Cold filler wire, up to 1.2 mm thick, must meet a laser beam just below a welding nozzle. This part is the last guide, and a wear part that the operator changes. Distances run forward from the front face of the wire tube.

- Tube: 6.35 mm outside, M4 thread 8 mm deep in its end.
- The wire crosses the beam at 35.8 mm, at 36° to it. It must stay within 0.5 mm of its line there.
- Nozzle: coaxial with the beam. It ends 6.4 mm before the crossing, 6.5 mm across, and widens to 14 mm over the 20 mm behind that. Don't touch it.
- Heat, spatter and stray laser light; only the wire's rubbing as load.
- 200 a year with new machines.

The guide should end close to the beam yet miss the nozzle. I let it reach 24 mm, 11.8 mm short of the crossing, and taper it from 6 mm to 3.6 mm over the last 14 mm. Its end then passes the nozzle's cone by about 1.4 mm.

Copper carries heat back to the tube and reflects most stray laser light. The part is turned from bar, which suits something so small and round.

For 1.2 mm wire, the front bore is 1.5 mm over the last 12 mm. A 1.2 mm wire has 0.3 mm of play there, so at the crossing it can wander 0.15 + 0.3 × 11.8/12 = 0.45 mm. Thinner wire misses the 0.5 mm limit in this bore: a 1 mm wire has 0.5 mm of play and can wander 0.25 + 0.5 × 11.8/12 = 0.74 mm. So each wire size has its own tip, with a front bore 0.3 mm wider than the wire. WIRE in the program sets it: 1.2 is drawn here, and 1 gives a 1.3 mm bore, in which a 1 mm wire keeps to the same 0.45 mm. The tips look alike, so each has its wire size engraved on the 6 mm cylinder; the model leaves the engraving out. Behind the front bore, the tip is bored 2 mm: the wire enters easily, and the thin drill needn't go deep. A 6 mm long M4 spigot screws into the tube, up to a shoulder.

The model, in CadQuery:

```python
"""Wire tip."""

import cadquery as cq

DRILL_POINT = 0.3  # height of a 118 degree point, in diameters


def turn(profile):
    """Revolves (diameter, height) points about the Z axis."""
    return (
        cq.Workplane("XZ")
        .polyline([(d / 2, z) for d, z in profile])
        .close()
        .revolve(360, (0, 0), (0, 1))
    )


def hole(d, depth):
    """The room that a drilled hole takes, from its mouth at the origin up along Z."""
    return turn([(0, 0), (d, 0), (d, depth), (0, depth + DRILL_POINT * d)])


WIRE, WIRE_PLAY = 1.2, 0.3  # each wire size has its own tip, engraved with that size: set WIRE to suit
WIRE_TIP_LONG = 24
WIRE_TIP = [(0, -6), (3, -6), (4, -5.5), (4, 0), (5.4, 0), (6, 0.3), (6, 10), (3.6, WIRE_TIP_LONG), (0, WIRE_TIP_LONG)]

lower_bore = hole(2, 18).translate((0, 0, -6))
wire_bore = hole(WIRE + WIRE_PLAY, 13).rotate((0, 0, 0), (1, 0, 0), 180).translate((0, 0, WIRE_TIP_LONG))

tip_piece = turn(WIRE_TIP).cut(lower_bore).cut(wire_bore)

result = tip_piece
```
